Two of these links, one on each side, raise the camera carrier of a sewer crawler. From the lower pivot, the upper one is 280 mm along. Both pivots take flanged polymer bushes with a 10 mm seat, 8.5 mm long under the flange; the pin's head must press on the bush and never on the link. The lift drive acts on an 8 mm pin pressed in 83 mm along and 18 mm above the line of pivots. An M8 stop screw is threaded through 199 mm along and 10 mm above. At its peak the drive puts 30 N m about the lower pivot of each link, balanced by 110 N across the upper one. Sewage and grit reach everything. We need 400 a year.

This is a flat lever with four joints in one plane, so I cut it by laser from 8 mm plate in 316, which needs no coating in sewage. Pivots and the drive pin's hole are then drilled and reamed in one set-up. This holds the 280 mm between the pivots, and gives the pin a true seat to be pressed into, as a laser-cut hole is too rough and tapered for that.

The bush sets the thickness. It is 8.5 mm long under its flange, so in 8 mm plate it stands out by 0.5 mm, and the pin's head meets it first.

A straight bar of 25 mm height, as the pivot eyes have, would end 12.5 mm above the line, below the drive pin's centre. The upper edge therefore rises to 27 mm there and leaves 5 mm of metal above the pin's hole. It then falls gently past the stop screw.

The bending at the pin is 110 x 0.197 = 22 N m. On that section, less its hole, it makes only about 16 MPa. The lower edge has no holes. Nothing on the crawler fastens there, and even a blind 5 mm hole would take a set-up of its own and collect grit.

The part in OpenSCAD (millimetres):

```openscad
// Front link.

$fn = 96;

LINK_L = 280;
LINK_T = 8;
LINK_R = 12.5;
BUSH_D = 10;
STOP_AT = [199, 10];
STOP_D = 8;
ROD_AT = [83, 18];
ROD_SEAT_D = 8;
ARC_STEPS = 16;

function xy(c) = [c[0], c[1]];
function unit(v) = v / norm(v);

// The arc of radius r that rounds the convex corner p between a and b, counterclockwise.
function arc(a, p, b, r) =
    let (
        u = unit(a - p),
        v = unit(b - p),
        half = acos(u * v) / 2,
        centre = p + unit(u + v) * r / sin(half),
        from = p + u * r / tan(half) - centre,
        start = atan2(from[1], from[0]),
        sweep = 180 - 2 * half
    )
    [for (i = [0 : ARC_STEPS])
        let (t = start + sweep * i / ARC_STEPS)
        centre + r * [cos(t), sin(t)]];

// An outline of corners [u, v] or [u, v, radius].
module figure(corners) {
    n = len(corners);
    polygon([
        for (i = [0 : n - 1])
            let (c = corners[i])
            each len(c) == 3
                ? arc(xy(corners[(i + n - 1) % n]), xy(c), xy(corners[(i + 1) % n]), c[2])
                : [c]
    ]);
}

module discs(spots, d) {
    for (spot = spots)
        translate(spot) circle(d = d);
}

linear_extrude(LINK_T)
    difference() {
        union() {
            figure([
                [0, -LINK_R],
                [LINK_L, -LINK_R],
                [LINK_L + 1.5, LINK_R - 0.1],
                [135, 27, 300],
                [45, 27, 60],
                [-4.2, LINK_R - 0.75]
            ]);
            discs([[0, 0], [LINK_L, 0]], 2 * LINK_R);
        }
        discs([[0, 0], [LINK_L, 0]], BUSH_D);
        discs([ROD_AT], ROD_SEAT_D);
        discs([STOP_AT], STOP_D);
    }
```
